- Job: the foot of a radiography stand's 2 m column, joining it to a floor plate.
- Datum: column middle x = 0, its front face y = 0.
- On top stand two 4 mm side walls, outer faces at x ±157, y 15 to 339, the one at x −157 open at its foot from y 218 to 318 for cables, and a 10 mm cross wall at y 76 to 86, with gussets in front at x ±110.
- The floor plate below has M10 threads at x ±176, y 55, 145, 235 and 355, and a cable opening x ±88, y 50 to 330.
- Two 20 mm guide tubes at x ±114, y 200 stand on the floor plate.
- Also held here: a bracket (M6 at x ±70, y 28), a cable grip (M4 at x −110, y 244 and 324) and an earth lug (M4 at x 100, y 322).
- Sideways moment from the column: 1.2 kN m.
- A skirt leaves x ±210, y −120 to 400.
- Indoors; 200 a year.

The column's moment has to reach eight screws that stand outside its walls. Across 352 mm, 1.2 kN m gives 3.4 kN on one row, 0.85 kN a screw. Each pulls 19 mm outside the wall: 16 N m, or 65 N m for the row. The left wall, with its cable window, has only 224 mm on the plate to take that: 17 MPa on average in 10 mm plate, and 46 MPa if the 21 mm behind the window takes a whole screw. That thickness also takes M6 and M4 threads without nuts.

I cut it from S235, which welds to the walls, by laser, then tap it and coat it with the column, with the threads and the earth lug's seat masked so that they stay bare. It measures 384 × 380 mm, leaving 16 mm from screw centre to side edge. The cable opening is as wide as the one below but starts at y 115, so the cross wall has plate under its whole length. The guide tubes pass through 20.5 mm holes, which hold them sideways while the floor plate carries them.

The model, in OpenSCAD:

```openscad
// Foot plate; z = 0 is the floor, 15 mm below its underside.

$fn = 96;

BASE_T = 15;
FOOT_T = 10;
FOOT_X = 192;
FOOT_FRONT = -6;
FOOT_BACK = 374;
CUFF_Y = 284;
BUNDLE_CLAMP = [60, 32, 40];
BUNDLE_X = -110;
GUIDE_X = 114;
GUIDE_Y = 200;
GUIDE_D = 20;
CLEAR_M10 = 11;        // ISO 273 medium

function grid(us, vs) = [for (u = us, v = vs) [u, v]];

function both(size, about = 0) = [about - size, about + size];

module oblong(us, vs, r) {
    offset(r = r) offset(delta = -r)
        translate([us[0], vs[0]])
            square([us[1] - us[0], vs[1] - vs[0]]);
}

module holes(points, d) {
    for (p = points)
        translate(p) circle(d = d);
}

FOOT_HOLES = grid(both(176), [55, 145, 235, 355]);
BRACKET_X = both(70);
BRACKET_HOLES = grid(BRACKET_X, [28]);
GUIDES = grid(both(GUIDE_X), [GUIDE_Y]);
FOOT_EARTH = [100, 322];
BUNDLE_HOLES = grid([BUNDLE_X], both(BUNDLE_CLAMP[2], CUFF_Y));

module foot_plate() {
    translate([0, 0, BASE_T])
        linear_extrude(height = FOOT_T)
            difference() {
                oblong(both(FOOT_X), [FOOT_FRONT, FOOT_BACK], 10);
                oblong(both(88), [115, 330], 15);
                holes(FOOT_HOLES, CLEAR_M10);
                holes(GUIDES, GUIDE_D + 0.5);
                holes(BRACKET_HOLES, 6);
                holes(concat(BUNDLE_HOLES, [FOOT_EARTH]), 4);
            }
}

foot_plate();
```
